- Bearing for a receiver's tuning shaft, which carries the knob in front and a flywheel behind.
- Datum: the back of the 1.5 mm steel sheet that holds it, in a 10.2 mm hole; positive is towards the user.
- The shaft's journal is 5.96 mm across. A clip in front and a shoulder behind will be placed to suit the bush's ends.
- Room: the front panel's back is at +9.5 mm; the dial cord's track on the shaft starts at −15 mm.
- Worst load: 100 N downwards on the knob's front edge, at +30.5 mm.
- It turns slowly by hand, lightly greased, indoors.
- 20,000 a year.

Length matters most here, because the knob overhangs so far. I let the bush run from +7 to −12 mm, which leaves room for clip and shoulder. Over those 19 mm, the 100 N becomes 100 × 42.5 / 19 = 224 N at the front end and 124 N at the rear.

It is turned from C360 brass, which cuts easily and runs well against a steel shaft. The 6 mm bore gives the journal 0.04 mm of play. A 14 mm collar seats against the back of the sheet, and an M10 × 0.75 thread takes a nut from the front. Next to the collar the thread is relieved to 9 mm for 1.2 mm, so the collar can seat squarely and the thread still starts inside the sheet. That neck is the weakest section: 224 × 7 / 57.4 = 27 MPa, which is low for brass. A 0.5 mm chamfer starts the nut.

The model, in OpenSCAD:

```openscad
// Tuning bush. Its collar seats behind the subpanel at z = 0.

$fn = 96;

SHAFT_D = 6;
BUSH_FRONT = 7;
BUSH_BACK = 12;
BUSH_D = 14;
BUSH_THREAD = 10;
BUSH_RELIEF = [9, 1.2];  // diameter, length
BUSH_CHAMFER = 0.5;

module bush() {
    rotate_extrude()
        polygon([
            [SHAFT_D / 2, -BUSH_BACK],
            [BUSH_D / 2, -BUSH_BACK],
            [BUSH_D / 2, 0],
            [BUSH_RELIEF[0] / 2, 0],
            [BUSH_RELIEF[0] / 2, BUSH_RELIEF[1]],
            [BUSH_THREAD / 2, BUSH_RELIEF[1]],  // M10 x 0.75
            [BUSH_THREAD / 2, BUSH_FRONT - BUSH_CHAMFER],
            [BUSH_THREAD / 2 - BUSH_CHAMFER, BUSH_FRONT],
            [SHAFT_D / 2, BUSH_FRONT],
        ]);
}

bush();
```
